Right half of a toy's gearbox, closing at y = 0. Origin on the floor; places are (x, z).

- 2 mm gear pins, ending at y −0.4: (57.5, 31.5), (45, 35.1), (33.4, 41), (21.2, 45.4). Their gears end at y 4.9, 2.3, 4.9, 2.4.
- Cam shaft, 3.2 mm: (8.4, 47.6), to y −11.5. Outside, its link sweeps a 7.4 mm radius; LED leads pass below.
- Light shaft, 4 mm: (0, 57.5), with a 2.9 N spring, 8.4 inside, seated at y −10.1.
- Motor, 20.1 across, 15.1 over flats: 12.4 to 37.4 mm along an axis from (45, 35.1), rising forward at 56°.
- Steering neck, 7 mm, upright at x 57.5, z 16–20.5.
- Head socket, 3.8 mm: (66, 60), y −15.5 to −17.8, 78 N.
- Lamp board at y −16.5 round the light shaft, with 2.5 mm holes at (6.1, 64.8) for its screw and (−6.1, 50.2) for a peg.
- Closing screws, 2.3 mm, driven from this side into the left half, heads seated at y −1.8: (−10.5, 68), (70.2, 72.4), (47.5, 20.4).
- Body sockets, 2.8 mm: (50.5, 26.5), (62, 36.5). Shell socket, 4 mm: (28.5, 35.5).

200,000 yearly.

One ABS moulding locates all of it, so axes and mounts share a single tool and need no separate bearings. The walls are 1.3 mm and follow the gears and the motor.

Tall bosses for the four pins stand 0.15 mm short of their gears, and reach 2.1 to 4.75 mm past the joint. The pin holes are 2.04 mm and the shaft bores 0.15 over their shafts, with a short true land at the outer end. The motor's flats get 0.1 mm. Half of the neck's 7.2 mm bearing lies in this half. A 7.8 mm boss centres the spring.

The head's pivot is a 3.56 mm pin on a hollow cone, which avoids a thick lump. At 78 N it carries 78 × 1.3 / 4.4 = 23 MPa. A curved rib of 8.3 mm inner radius clears the link by 0.9 mm and keeps the leads away from it. Pegs enter body and shell, two posts carry the board, and three ears take the closing screws.

CAD program (FreeCAD, mm):

```python
"""Gearbox right."""

import math
import FreeCAD as App
import Part
from FreeCAD import Vector


def toward(start, length, degrees):
    """The place that lies so far from start, in a direction counted from +X toward +Z."""
    return start[0] + length * math.cos(math.radians(degrees)), start[1] + length * math.sin(math.radians(degrees))


def bearing(start, end):
    """The direction from start to end, counted from +X toward +Z."""
    return math.degrees(math.atan2(end[1] - start[1], end[0] - start[0]))


RIB = 1.2
PLAY = 0.1
DRAFT = 1.0
RIB_DRAFT = 0.6
TAPER = math.tan(math.radians(DRAFT))
PILOT = 1.8
CLEAR = 2.6
POST_D = 4.4
PEG_D = 2.8
PEG_L = 3
SHELL_AT = (0, 57.5)  # centre of the shell, axis of the light balls
NOD_AT = (66, 60)
SWIVEL_X = 57.5
PIVOT_D = 3.6
PIVOT_Y = (15.4, 17.6)
PIVOT_CONE = 22
MODULE = 0.5
SHIFT = 0.3
MOTOR_TEETH = 10
PINION_TEETH = 12
WHEEL_TEETH = 40
WHEEL_FACE = 2
PINION_FACE = 2.8
SHAFT_D = 2
CAM_SHAFT_D = 2.2
RUN_BORE = 2.15
PIN_L = 12
RUN_PLAY = RUN_BORE - SHAFT_D
SHOULDER = 1  # upright shaft, axle and cam shaft are so much thicker in the middle, and what is pressed on stops there
CROSS_SHAFT_D = 4
CENTRES = MODULE * (PINION_TEETH + WHEEL_TEETH) / 2
DRIVE_AT = (SWIVEL_X, 31.5)
FIRST_AT = toward(DRIVE_AT, CENTRES, 164)
SECOND_AT = toward(FIRST_AT, CENTRES, 153)
THIRD_AT = toward(SECOND_AT, CENTRES, 160)
CAM_AT = toward(THIRD_AT, CENTRES, bearing(THIRD_AT, SHELL_AT) + math.degrees(math.acos(math.dist(THIRD_AT, SHELL_AT) / 2 / CENTRES)))
GEAR_Y, GEAR_STEP = 9.7, 2.5  # back of the first wheels; each further one lies a step to the right
MOTOR_ANGLE = 56
MOTOR_FRONT = 12.4
CASE_IN, CASE_WALL, CASE_R, CROWN_ROOM, MOTOR_IN = 10.1, 1.3, 10.95, 7.6, 7.65
CASE_OUT = CASE_IN + CASE_WALL
CASE_EARS = [(SHELL_AT, 14.9, 135), (FIRST_AT, 45, MOTOR_ANGLE), (DRIVE_AT, 14.9, 228)]
CASE_SCREWS, EAR_D = [toward(*ear) for ear in CASE_EARS], 5.6
CASE_PEGS, SHELL_PEG, SHELL_PEG_D = [(50.5, 26.5), (62, 36.5)], (28.5, 35.5), 4  # for the body, and for the shell
GEAR_BOSS_D = 4.6
CAM_BOSS_D = 6
CROSS_BOSS_D = (6.8, 7.8)
PIN_Y = 11.6
BORE_LAND = 3
LAMP_Y = 16.5
BOARD_T = 1.2
LAMP_POST_R = 9.5
LAMP_POST_ANGLE = 50
LEAD_GUARD = (8.3, 15.6, 4)  # a curved rib keeps the chest LED's leads off the eccentric: inner radius, y of its edge, and how far under the cam shaft it ends
NECK_D = 7
NECK_Z = (16, 20.5)
COLLAR_D = 11
NECK_FLANGE = (4.4, 20.7, 21.9)  # radius, from and to: the swivel hangs on it when the toy is lifted
MOTOR_D = 20.1
MOTOR_L = 25
MOTOR_TAB_X = 6.6
MOTOR_BOSS, MOTOR_REAR_BOSS, MOTOR_REAR_ROOM = (6.1, 1.6), (10, 2.3), 3.8  # diameter and height; the rear seat also takes the shaft's end


def cone(start, end, d, draft=RIB_DRAFT):
    """A boss or core pin that is d across at start and widens toward end."""
    way = end - start
    return Part.makeCone(d / 2, d / 2 + way.Length * math.tan(math.radians(draft)), way.Length, start, way)


def pilot(mouth, floor):
    """The core pin for a tapping screw's hole; it has the pilot's size where the thread grips."""
    depth = (mouth - floor).Length
    return cone(floor, mouth + (mouth - floor) * (0.1 / depth), PILOT - 2 * (depth - 4) * math.tan(math.radians(RIB_DRAFT)))


def at_xz(at, y=0):
    return Vector(at[0], y, at[1])


def disc(d, z0, z1, x=0):
    return Part.makeCylinder(d / 2, z1 - z0, Vector(x, 0, z0))


def post(at, y0, y1, d, draft=RIB_DRAFT):
    """A boss or core pin along Y at (x, z), d across at y0 and widening toward y1."""
    return cone(at_xz(at, y0), at_xz(at, y1), d, draft)


def rib(xs, ys, zs):
    """A block between these limits that widens from the first to the second limit along Y."""
    ends = []
    for y, grow in zip(ys, (0, abs(ys[1] - ys[0]) * math.tan(math.radians(RIB_DRAFT)))):
        x0, x1 = min(xs) - grow, max(xs) + grow
        z0, z1 = min(zs) - grow, max(zs) + grow
        ends.append(Part.makePolygon([Vector(x0, y, z0), Vector(x1, y, z0), Vector(x1, y, z1), Vector(x0, y, z1), Vector(x0, y, z0)]))
    return Part.makeLoft(ends, True, True)


def turned(profile):
    """A profile of (radius, z), revolved about Z."""
    points = [Vector(r, 0, z) for r, z in profile]
    return Part.Face(Part.makePolygon(points + points[:1])).revolve(Vector(0, 0, 0), Vector(0, 0, 1), 360)


def crown_reach(pinion):
    """How far a crown gear's tips and its root lie from its pinion's axis."""
    return MODULE * (pinion / 2 + SHIFT - 1), MODULE * (pinion / 2 + SHIFT + 1.25)


CAM_GEAR_Y = GEAR_Y - 2 * GEAR_STEP
GEAR_SEATS = {"drive": (DRIVE_AT, GEAR_Y), "first": (FIRST_AT, GEAR_Y), "second": (SECOND_AT, GEAR_Y), "third": (THIRD_AT, GEAR_Y - GEAR_STEP),
              "cam": (CAM_AT, CAM_GEAR_Y), "clutch": (SHELL_AT, CAM_GEAR_Y - GEAR_STEP)}  # each gear's axis, and the y of its back
PINNED = ("first", "drive", "second", "third")  # these idle on pins
LAMP_POSTS = [toward(SHELL_AT, LAMP_POST_R, LAMP_POST_ANGLE + turn) for turn in (0, 180)]  # screw and peg


def swung(shape, degrees, at):
    """Turned from +X toward +Z, then moved to (x, z)."""
    return shape.rotated(Vector(0, 0, 0), Vector(0, 1, 0), -degrees).translated(at_xz(at))


def along_motor(shape):
    """From a frame whose X runs from the first gear along the motor's axis, into the product's."""
    return swung(shape, MOTOR_ANGLE, FIRST_AT)


def case_form(grow):
    """The left half of the gear chambers and the motor's pocket, grown from their inside by so much."""
    past, across = -0.4 - (CASE_WALL - grow) / 4, MOTOR_D / 2 + 0.03 + grow
    chambers = [post(at, CASE_IN + grow, past, 2 * ((CROWN_ROOM if name == "first" else CASE_R) + grow)) for name, (at, _) in GEAR_SEATS.items()]
    pinion = rib((0, MOTOR_FRONT - RIB - 0.2 + grow), (CASE_IN + grow, past), (-6 - grow, 6 + grow))
    can = rib((MOTOR_FRONT - 0.05 - grow, MOTOR_FRONT + MOTOR_L + 0.05 + grow), (MOTOR_IN + grow, past), (-across, across))
    slope = Vector(0, 0.65, 0.76)
    can = can.cut(Part.makeCylinder(100, 50, slope * (across + 0.3), slope))  # this edge clears the nape
    return [*chambers, along_motor(pinion), along_motor(can)]


def motor_cap(grow):
    """The seat of the motor's rear boss, grown by so much; its end leans for draft."""
    r, back = MOTOR_REAR_BOSS[0] / 2 + PLAY + grow, MOTOR_FRONT + MOTOR_L
    seat = Part.makeCylinder(r, MOTOR_REAR_ROOM + 3, Vector(back + (0.5 if grow else -1), 0, 0), Vector(1, 0, 0))
    return along_motor(seat.common(rib((back - 2, back + MOTOR_REAR_ROOM + grow), (r + 0.5, -1), (-r - 1, r + 1))))


def case_notches():
    """Half of each lies in each half: the swivel's bearing, the seats of the motor's bosses, and the slots for its tags."""
    back = MOTOR_FRONT + MOTOR_L
    return [Part.makeCylinder(NECK_D / 2 + PLAY, 8, Vector(SWIVEL_X, 0, NECK_Z[0] - 1)),
            along_motor(Part.makeCylinder(MOTOR_BOSS[0] / 2 + 0.05, 4, Vector(MOTOR_FRONT - 3, 0, 0), Vector(1, 0, 0))),
            motor_cap(0),
            along_motor(rib((back - 1, back + MOTOR_REAR_ROOM - 0.3), (1.6, -1), (-MOTOR_TAB_X - 1.4, MOTOR_TAB_X + 1.4)))]


def case_blank(gear_faces, wide_bosses, ear_top):
    """A gearbox half on the left side; gear_faces gives the y up to which each gear's boss reaches, wide_bosses the diameters of the stouter ones, ear_top the height of its screw ears."""
    walls = case_form(CASE_WALL)
    walls.append(motor_cap(CASE_WALL))
    for at, (_, _, turn) in zip(CASE_SCREWS, CASE_EARS):
        walls.append(post(at, ear_top, -0.2, EAR_D))
        walls.append(swung(rib((-4, 0), (1.8, -0.2), (-1.6, 1.6)), turn, at))
    walls.append(disc(COLLAR_D, NECK_Z[0], NECK_Z[1] + 1.5, SWIVEL_X))  # the swivel's bearing
    case = walls[0].multiFuse(walls[1:])
    for form in case_form(0):
        case = case.cut(form)
    case = case.common(Part.makeBox(200, 50, 200, Vector(-50, 0, -50)))
    for notch in case_notches():
        case = case.cut(notch)
    case = case.cut(disc(2 * NECK_FLANGE[0] + 0.6, NECK_Z[1], NECK_Z[1] + 2, SWIVEL_X))
    for name, (at, _) in GEAR_SEATS.items():
        case = case.fuse(post(at, gear_faces[name], CASE_IN + 0.5, wide_bosses.get(name, GEAR_BOSS_D)))
    for at in CASE_PEGS:
        case = case.fuse(post(at, CASE_OUT + PEG_L, CASE_OUT - 0.5, PEG_D - 0.08))
    case = case.fuse(post(SHELL_PEG, CASE_OUT + PEG_L, CASE_OUT - 0.5, SHELL_PEG_D - 0.08))
    case = case.cut(post(SHELL_PEG, CASE_OUT, CASE_OUT + PEG_L + 1, SHELL_PEG_D - 2 * RIB + 0.2))
    case = case.fuse(post(NOD_AT, PIVOT_Y[0] - 0.1, MOTOR_IN + 1, 5.6, PIVOT_CONE))  # the head's pivot, on a hollow cone
    case = case.fuse(post(NOD_AT, PIVOT_Y[1], PIVOT_Y[0] - 0.5, PIVOT_D - 0.04))
    case = case.cut(post(NOD_AT, PIVOT_Y[0] - 1.6, MOTOR_IN - 1, 3.6, PIVOT_CONE))
    for at in LAMP_POSTS:
        case = case.fuse(post(at, LAMP_Y, CASE_OUT - 0.5, POST_D - 0.4 * (at != LAMP_POSTS[0])))
    case = case.cut(pilot(at_xz(LAMP_POSTS[0], LAMP_Y), at_xz(LAMP_POSTS[0], CASE_IN + 0.9)))
    return case.fuse(post(LAMP_POSTS[1], LAMP_Y + BOARD_T + 0.8, LAMP_Y - 0.5, 2.3))


def shaft_bore(at, d, floor, mouth):
    """A bore along Y with a short land at its floor; from there it widens toward its mouth."""
    long = abs(mouth - floor) + BORE_LAND
    hole = turned([(0, 0), (d / 2, 0), (d / 2, BORE_LAND), (d / 2 + 0.07, BORE_LAND + 0.3), (d / 2 + long * TAPER, long), (0, long)])
    hole.Placement = App.Placement(at_xz(at, floor), App.Rotation(Vector(0, 0, 1), Vector(0, mouth - floor, 0)))
    return hole


def lead_guard():
    """The rib under the eccentric and the link's eye, before its half is mirrored to the right."""
    (radius, edge, under), (x, z), root = LEAD_GUARD, CAM_AT, CASE_OUT - 0.5
    guard = post(CAM_AT, edge, root, 2 * (radius + RIB))
    guard = guard.cut(post(CAM_AT, root - 1, edge + 1, 2 * radius))
    guard = guard.fuse(post(CAM_AT, CASE_OUT, root, 2 * (radius + 2 * RIB))).removeSplitter()  # its foot, inside the wall
    corners = [e for e in guard.Edges
               if abs(e.CenterOfMass.y - CASE_OUT) < 0.01 and e.Curve.Radius < radius + 1.5 * RIB]
    guard = guard.makeFillet(RIB / 2, corners)
    return guard.common(rib((x - CASE_R, x + CASE_R), (edge + 1, root - 1), (z - CASE_R, z - under)))


faces = {name: WHEEL_FACE + PINION_FACE + 0.15 - back for name, (_, back) in GEAR_SEATS.items()}
faces.update(first=1.15 - crown_reach(MOTOR_TEETH)[1], clutch=CASE_IN - 2.4)
case = case_blank(faces, {"cam": CAM_BOSS_D, "clutch": CROSS_BOSS_D[1]}, 1.8)
case = case.fuse(lead_guard())
for name in PINNED:
    case = case.cut(shaft_bore(GEAR_SEATS[name][0], SHAFT_D + 0.04, PIN_L - PIN_Y + PLAY, faces[name]))
    case = case.cut(post(GEAR_SEATS[name][0], PIN_L - PIN_Y + RIB, CASE_OUT + 1, SHAFT_D))  # cored out from behind
case = case.cut(shaft_bore(CAM_AT, CAM_SHAFT_D + SHOULDER + RUN_PLAY, CASE_OUT + PLAY, faces["cam"]))
case = case.cut(shaft_bore(SHELL_AT, CROSS_SHAFT_D + RUN_PLAY, CASE_OUT + PLAY, faces["clutch"]))
for at in CASE_SCREWS:
    case = case.cut(post(at, 3, -1, CLEAR))

result = case.removeSplitter().mirror(Vector(0, 0, 0), Vector(0, 1, 0))
Part.show(result)
```
